The cap closes a printer head's sleeve, 73 mm outside and 68.5 mm in the bore, above hot sugar; it carries the feed motor and the auger's only bearing, and lifts off for washing. Measured down from the sleeve's rim, two M3 screws enter through the sleeve at 4 mm, at 20° and 160°; a 16 x 5 bearing lies at 30 to 35 mm with a 16 x 4 shaft seal below it; a 15 mm coupling fills 8 to 30 mm, its lowest 1.5 mm a 10 mm nose that widens to the full size over the next 1 mm, with set screws to be reached at 13 and 24.5 mm; and the space below 43 mm is taken. A NEMA 17 motor, turned by 45°, sits on top with its face 5 mm above the rim. Flushing air arrives by two M5 fittings on top at radius 31.1, at 206° and 334°, and leaves through the sleeve at 120°, 3.5 mm down. A jammed auger lifts the bearing with up to 330 N; 300 a year.

Motor, bearing and sleeve share one axis, so I turn the cap from 73 mm 6061 bar and anodise it. A spigot 7 mm long fits the sleeve's bore with 0.03 mm a side, and a 27 mm boss reaches 40 mm down to hold the bearing and seal.

Both sit in one straight bore, 15.98 mm, pressed in from below. Above the bearing a land 1.5 mm thick takes the auger's lift. In a jam its root shears at 330 / (π x 16 x 1.5) = 4.4 MPa. Above the land the bore opens to 17 mm for the coupling.

Two M5 holes at 135° let a key reach the set screws, and plugs close them afterwards. Radial 3.5 mm ways lead the air from the fittings to the coupling's room and out at 120°; the sleeve closes the outer ends of the two inlet ways. The motor's screws pass up through 12 mm of metal, so M3 x 16 gives 4 mm of thread.

The part in CadQuery (millimetres):

```python
"""Head cap. Heights count up from the nozzle's tip: the sleeve's rim lies at 160 and the motor's face at 165."""

import math
import cadquery as cq

UP = (0, 0, 1)
DOWN = (0, 0, -1)
PITCH = {3: 0.5, 5: 0.8}  # ISO metric coarse
CLEAR = {3: 3.4}


def polar(r, angle, z=0):
    return (r * math.cos(math.radians(angle)), r * math.sin(math.radians(angle)), z)


MOTOR_HOLES = 31
MOTOR_PILOT = 22
SLEEVE_D = 73.025
SLEEVE_Z = (67, 160)
SLEEVE_R = SLEEVE_D / 2
BORE_R = 34.25
FIT = 0.03
CAP_T, SPIGOT_R, SPIGOT_H, BOSS_R, BOSS_Z = 5, BORE_R - FIT, 7, 13.5, 120
CAP_Z = SLEEVE_Z[1] + CAP_T
CAP_PINS, CAP_PIN_Z = (20, 160), SLEEVE_Z[1] - 4
BEARING_D = 16
BEARING_W = 5
BEARING_Z = 125
CAP_ROOM_R, CAP_LAND_R, CAP_LAND, CAP_SEAT_R = 8.5, 7, 1.5, BEARING_D / 2 - 0.008
COUPLING_SCREWS = (5.5, 17)
COUPLING_Z = BEARING_Z + BEARING_W
PORT_R = 31.1
PORT_ANGLES = (206, 334)
AIR_WAY_D, AIR_WAY_Z, AIR_EXIT = 3.5, 156.5, 120  # air from both ports flushes the bearing's room, cools the motor's shaft and leaves at the rear


def half(*points):
    """A round piece from half its section, as radii and heights."""
    return cq.Workplane("XZ").polyline(points).close().revolve(360, (0, 0, 0), (0, 1, 0))


def through(d, depth):
    """Cutter for an open hole, its mouth at the origin and its way in along +z."""
    return half((0, -0.5), (d / 2, -0.5), (d / 2, depth + 0.6), (0, depth + 0.6))


def tapped(d, depth):
    """Cutter for a blind tapped hole; the depth is that of its thread."""
    r, deep = (d - PITCH[d]) / 2, depth + 3 * PITCH[d]
    return half((0, -0.5), (d / 2, -0.5), (d / 2, depth), (r, depth), (r, deep), (0, deep + 0.6 * r))


def drill(body, cutter, point, into):
    """Cuts one hole with its mouth at point."""
    place = cq.Plane(origin=point, normal=into).location
    return body.cut(cq.Workplane(obj=cutter.val().moved(place)))


SPIGOT_Z = SLEEVE_Z[1] - SPIGOT_H
CAP_OUTSIDE = [(BOSS_R - 1, BOSS_Z), (BOSS_R, BOSS_Z + 1), (BOSS_R, SPIGOT_Z), (SPIGOT_R - 0.5, SPIGOT_Z), (SPIGOT_R, SPIGOT_Z + 0.5), (SPIGOT_R, SLEEVE_Z[1]),
               (SLEEVE_R - 0.3, SLEEVE_Z[1]), (SLEEVE_R - 0.3, CAP_Z - 0.5), (SLEEVE_R - 0.8, CAP_Z)]
CAP_BORE = [(MOTOR_PILOT / 2 + 0.5, CAP_Z), (MOTOR_PILOT / 2 + 0.03, CAP_Z - 0.5), (MOTOR_PILOT / 2 + 0.03, CAP_Z - 2.5), (CAP_ROOM_R, CAP_Z - 2.5),
            (CAP_ROOM_R, COUPLING_Z + CAP_LAND), (CAP_LAND_R, COUPLING_Z + CAP_LAND)]  # NEMA 17 pilot, then room for the coupling
CAP_SEAT = [(CAP_SEAT_R + 0.3, BOSS_Z), (CAP_SEAT_R, BOSS_Z + 0.8), (CAP_SEAT_R, COUPLING_Z), (CAP_LAND_R, COUPLING_Z)]  # one bore; the seal shuts the bearing in

cap = half(*CAP_OUTSIDE, *CAP_BORE, *CAP_SEAT[::-1])

for a in range(0, 360, 90):
    cap = drill(cap, through(CLEAR[3], SPIGOT_H + CAP_T), polar(MOTOR_HOLES / math.sqrt(2), a, SPIGOT_Z), UP)

for a in PORT_ANGLES:
    cap = drill(cap, tapped(5, CAP_T), polar(PORT_R, a, CAP_Z), DOWN)

# the sleeve shuts the outer ends of the first two
for a in (*PORT_ANGLES, AIR_EXIT):
    cap = drill(cap, through(AIR_WAY_D, SPIGOT_R - CAP_ROOM_R), polar(SPIGOT_R, a, AIR_WAY_Z), polar(-1, a))

for a in CAP_PINS:
    cap = drill(cap, tapped(3, 6.5), polar(SPIGOT_R, a, CAP_PIN_Z), polar(-1, a))

# a key reaches the coupling here; then screws with food-grade thread sealant plug them
for z in COUPLING_SCREWS:
    cap = drill(cap, through(5, BOSS_R - CAP_ROOM_R), polar(BOSS_R, 135, COUPLING_Z + z), polar(-1, 135))

result = cap
```
